Design the mount that holds a camera stand's post inside a sheet-steel console. Measure heights from the floor's upper face, and depth from the post's front face.

The post is a tube 25.4 wide and 12.7 deep with 2.4 mm corners. The console's rear wall has its inner face 8.3 mm behind the post's front face, and a 26.4 mm slot in which the post lies. Floor and wall join in a 1.2 mm inside bend. Two M5 screws come through the post from behind, at heights 28.8 and 66.8. A cable enters the post from the front at 84.8, through a grommet for a 12 mm hole. The wall's rim is overhead, its underside at 99.6.

A hand on the stand tips the post forward with 14.4 N·m and pushes it down with 100 N. We build 100 a year.

The mount must take a forward tipping moment and pass it to floor and wall. A channel does this: its web stands in front of the post, its two legs reach back to the wall on either side of the slot, and all of it can be welded.

I use DC01, 1.9 mm, laser-cut and folded. The channel is 26.4 mm wide inside, 0.5 mm clear of the post on each side. Its 1.2 mm inside bends are smaller than the post's corners, so the tube lies flat on the web.

It is 97 mm high, nearly up to the rim, because a tall web supports the leaning post higher up. If the two screws took the moment alone, each would see 14,400 / 38 = 380 N. They go into M5 clinch nuts in 6.4 mm holes on the front of the web, where the pull seats them.

The legs' lower rear corners are cut off by 1.5 mm to clear the floor's bend.

The part in FreeCAD (millimetres):

```python
"""Post saddle. A channel that stands on the floor against the rear wall, in which the post is bolted"""

import FreeCAD as App
import Part
from FreeCAD import Vector

SHEET, PLATE, BEND_R = 1.21, 1.9, 1.2  # steel gauges, and the one inside bend radius
TUB_D = 259
FOOT_H = 10
CLINCH = {3: (4.2, 6.3, 1.5), 4: (5.4, 7.9, 2), 5: (6.4, 8.7, 2)}  # self-clinching nuts: hole, body, height
Z_FLOOR = FOOT_H + SHEET
TUBE_W = 25.4
POST_FRONT, POST_PLAY = 120, 0.5
POST_BOLTS = (40, 78)
POST_CABLE_Z = 96
SADDLE_H, SADDLE_RELIEF = 97, 1.5
HARNESS_D = 6
GROMMET = (12, HARNESS_D, 16)


def corner(shape, x, y):
    middle = Vector(x, y, SADDLE_H / 2)
    return min(shape.Edges, key=lambda e: e.CenterOfMass.distanceToPoint(middle))


SADDLE_INNER, SADDLE_DEEP = TUBE_W / 2 + POST_PLAY, TUB_D / 2 - SHEET - POST_FRONT


def saddle_holes():
    holes = [Part.makeCylinder(CLINCH[5][0] / 2, PLATE, Vector(0, 0, z - Z_FLOOR), Vector(0, -1, 0)) for z in POST_BOLTS]
    holes.append(Part.makeCylinder(GROMMET[0] / 2, PLATE, Vector(0, 0, POST_CABLE_Z - Z_FLOOR), Vector(0, -1, 0)))
    return holes


outer, holes = SADDLE_INNER + PLATE, saddle_holes()
channel = Part.makePolygon([Vector(x, y, 0) for x, y in (
    (-outer, -PLATE), (outer, -PLATE), (outer, SADDLE_DEEP), (SADDLE_INNER, SADDLE_DEEP), (SADDLE_INNER, 0),
    (-SADDLE_INNER, 0), (-SADDLE_INNER, SADDLE_DEEP), (-outer, SADDLE_DEEP), (-outer, -PLATE),
)])
saddle = Part.Face(channel).extrude(Vector(0, 0, SADDLE_H))
saddle = saddle.makeFillet(BEND_R, [corner(saddle, x, 0) for x in (-SADDLE_INNER, SADDLE_INNER)])
saddle = saddle.makeFillet(BEND_R + PLATE, [corner(saddle, x, -PLATE) for x in (-outer, outer)])
relief = [e for e in saddle.Edges if abs(e.CenterOfMass.z) < 1e-4 and abs(e.CenterOfMass.y - SADDLE_DEEP) < 1e-4]
saddle = saddle.makeChamfer(SADDLE_RELIEF, relief)  # clear of the tub's bend
saddle = saddle.cut(holes)

result = saddle
Part.show(result)
```
